Please design the bucket for a toy excavator, to be curled by hand and to stay at any of a row of steps.

It hangs on the tip of the stick, which is 11.6 mm wide. Each face of the tip has a 4.4 mm eye for a pin 2.6 mm long, with a ring round it that stands 0.32 mm proud. A groove leads into each eye from the tip's rounded end. It is 2.5 mm deep there and 1.7 mm at the eye, which leaves a step for the pin to snap over. A raised rim on the faces leaves a radius of 9.1 mm round the pivot for the bucket's ears. Between the faces, the tip is a toothed drum of 7.6 mm radius. Its notches are 0.55 mm deep with 45° flanks, every 15°.

The bucket snaps on by hand, without tools. It should hold its own weight at every step and a light knock besides, say 40 N·mm in all. Travel is about 180°. The toy is used indoors by children of five and up, and we make 100,000 a year.

The 40 N·mm comes from a sprung pawl. It is a tongue 7 mm wide and 1.2 thick, rooted 7.6 mm above its tooth in a bridge 1.6 mm high, which is solid back to the scoop over its whole width. On a rigid root, lifting it 0.55 mm out of a notch would take 3 × 2200 × (7 × 1.2³ / 12) × 0.55 / 7.6³ = 8.3 N, with ABS at 2200 N/mm². By estimate, the bridge and the scoop's wall give about a third as much as the tongue does. So the lift takes about 6 N, and on 45° flanks at 7 mm radius that holds 42 N·mm, to which friction adds.

A free bridge 0.95 mm thick would twist at the slits and give more than the tongue does. With a tongue that draft thins from 1.1 mm at the tooth to 0.97 at the root, the lift would take only about 2 N, which holds 14 N·mm.

A window behind the pawl gives it 1 mm to bend into. The solid bridge closes the window's top, so the core forms the window from below, and all its walls are drafted for that: the pawl's back, the scoop's side and both ends. Above the pins, the pawl's front is drafted for the cavity and leans the same way as its back, so the tongue keeps its 1.2 mm right up to its root. The strain is up to 1.5 × 1.2 × 0.55 / 7.6² = 1.7 %, which is high for ABS, so its life needs testing.

Two ears, 12 mm apart and 8.5 mm in radius, fit inside the stick's rim. Each carries a 4.46 mm pin, and the stick's rings keep the ears sprung by 0.12 mm.

The scoop is 27.2 mm wide with a round back and five teeth. The piece is injection moulded in one, parted through the pins. The scoop's hollow sits on the core, which also rises into the slits beside the pawl and the window behind it, so no slide is needed.

CAD program (CadQuery, mm):

```python
"""Bucket. From its pivot; the mouth is toward -z, the teeth toward -x."""

import math
import cadquery as cq

WALL = 1.5
DRAFT = 1.0
BIG_PIVOT_D = 4.4
PIVOT_L = 2.6
PIVOT_GAP = 0.2
PIVOT_TIGHT = 0.06
CLICK = 0.55
STICK_HALF = 5.8
BUCKET_HALF = 13.6
BUCKET_TEETH = 5
BUCKET_EAR_R = 8.5
RATCHET_R = 7.6
PAWL_T = 1.2
PAWL_HALF = 3.5
PAWL_ROOT = 7.6


def polar(radius, angle):
    return radius * math.cos(math.radians(angle)), radius * math.sin(math.radians(angle))


def block(x0, x1, y0, y1, start, end, draft=DRAFT):
    """The rectangle at height start, drawn to end with draft."""
    taper = 2 * abs(end - start) * math.tan(math.radians(draft))
    return (
        cq.Workplane("XY", origin=((x0 + x1) / 2, (y0 + y1) / 2, start))
        .rect(x1 - x0, y1 - y0)
        .workplane(offset=end - start)
        .rect(x1 - x0 - taper, y1 - y0 - taper)
        .loft(ruled=True)
    )


def across(points, half):
    """The outline (x, z) drawn straight through, half to each side."""
    return cq.Workplane("XZ").polyline(points).close().extrude(half, both=True)


def back(inset):
    """The round back of the scoop, drawn in by inset."""
    radius = 21.6 - inset
    return (
        cq.Workplane("XZ")
        .moveTo(-31.4 - radius, -30)
        .lineTo(-31.4 + radius, -30)
        .lineTo(-31.4 + radius, 3.4)
        .threePointArc((-31.4, 3.4 + radius), (-31.4 - radius, 3.4))
        .close()
        .extrude(20, both=True)
    )


PAWL_SLIT = [(PAWL_HALF, 0), (PAWL_HALF + 0.1, PAWL_ROOT), (PAWL_HALF + 1.5, PAWL_ROOT), (PAWL_HALF + 1.6, 0)]
BUCKET_BAND = cq.Sketch().rect(53.5 - 9.3, 2 * BUCKET_HALF).vertices().fillet(1.5)

lip, ear, pawl, bridge = 8.0, STICK_HALF + PIVOT_GAP, -RATCHET_R - 0.1, PAWL_ROOT + 1.6

# Band and scoop
band = cq.Workplane("XY", origin=(-(53.5 + 9.3) / 2, 0, 0)).placeSketch(BUCKET_BAND).extrude(lip, taper=0.7)
bucket = band.faces(">Z").edges().fillet(0.6).union(band.mirror("XY"))
bucket = bucket.union(back(0).intersect(block(-60, 0, -BUCKET_HALF + 0.7, BUCKET_HALF - 0.7, 1, 30)))

# Ears, round the pivot and tangent to the band's end
upper = polar(BUCKET_EAR_R, 180 - math.degrees(math.acos(BUCKET_EAR_R / 10)))
lower = polar(
    BUCKET_EAR_R,
    180 + math.degrees(math.atan2(6, 10) + math.acos(BUCKET_EAR_R / math.hypot(10, 6))),
)
jaw = (
    cq.Workplane("XZ")
    .moveTo(-10, 0)
    .lineTo(-10, -6)
    .lineTo(*lower)
    .threePointArc((BUCKET_EAR_R, 0), upper)
    .close()
    .extrude(20, both=True)
    .union(across([(-4.6, 0), (-5, bridge), (-11, bridge), (-11, 0)], 20))
)
for way in (1, -1):
    cheek = jaw.intersect(block(-20, 20, ear, ear + 2.6, 0, way * 10, draft=0.7))
    bucket = bucket.union(cheek).union(cheek.mirror("XZ"))

# A stub on each cheek's face, which snaps into an eye
trunnion = (
    cq.Workplane("XZ", origin=(0, ear + 0.8, 0))
    .circle((BIG_PIVOT_D + PIVOT_TIGHT) / 2)
    .extrude(0.8 + PIVOT_L)
    .faces("<Y")
    .chamfer(0.2)
)
bucket = bucket.union(trunnion).union(trunnion.mirror("XZ"))

# The window behind the pawl is cored from below; above the pins its draft follows the pawl's front, so that the pawl keeps its thickness
bucket = bucket.cut(block(pawl - PAWL_T - 1, pawl - 0.5, -ear - 0.05, ear + 0.05, 0, -12, draft=-0.7))
slit = cq.Workplane("YZ", origin=(-12, 0, 0)).polyline(PAWL_SLIT).close().extrude(12)
wall = block(-11, pawl, -ear - 1, ear + 1, 0, bridge, draft=0.5)  # solid back to the scoop
bucket = bucket.union(wall.cut(slit).cut(slit.mirror("XZ")))
bucket = bucket.cut(block(pawl - PAWL_T - 1, pawl - PAWL_T, -ear - 0.05, ear + 0.05, 0, PAWL_ROOT, draft=0.5))
bucket = bucket.union(block(pawl - PAWL_T, pawl, -PAWL_HALF, PAWL_HALF, 0, -1.2, draft=0.5))

# The tooth that fills a notch in the ratchet
apex, depth = -RATCHET_R + CLICK, CLICK + 0.2
bucket = bucket.union(across([(apex, 0), (apex - depth, depth), (apex - depth, -depth)], PAWL_HALF - 0.2))

# Teeth along the lip
tooth = across([(-53.3, -lip + 0.3), (-53.1, -13), (-52.1, -13), (-51.6, -lip + 0.3)], 3).intersect(
    block(-60, -45, -1.9, 1.9, -lip + 0.3, -13, draft=7)
)
for k in range(BUCKET_TEETH):
    y = (k - (BUCKET_TEETH - 1) / 2) * 2 * BUCKET_HALF / BUCKET_TEETH
    bucket = bucket.union(tooth.translate((0, y, 0)))

# Hollow of the scoop
bucket = bucket.cut(back(WALL).intersect(block(-51.5, -11.3, -BUCKET_HALF + 2, BUCKET_HALF - 2, -lip, 30)))

result = bucket
```
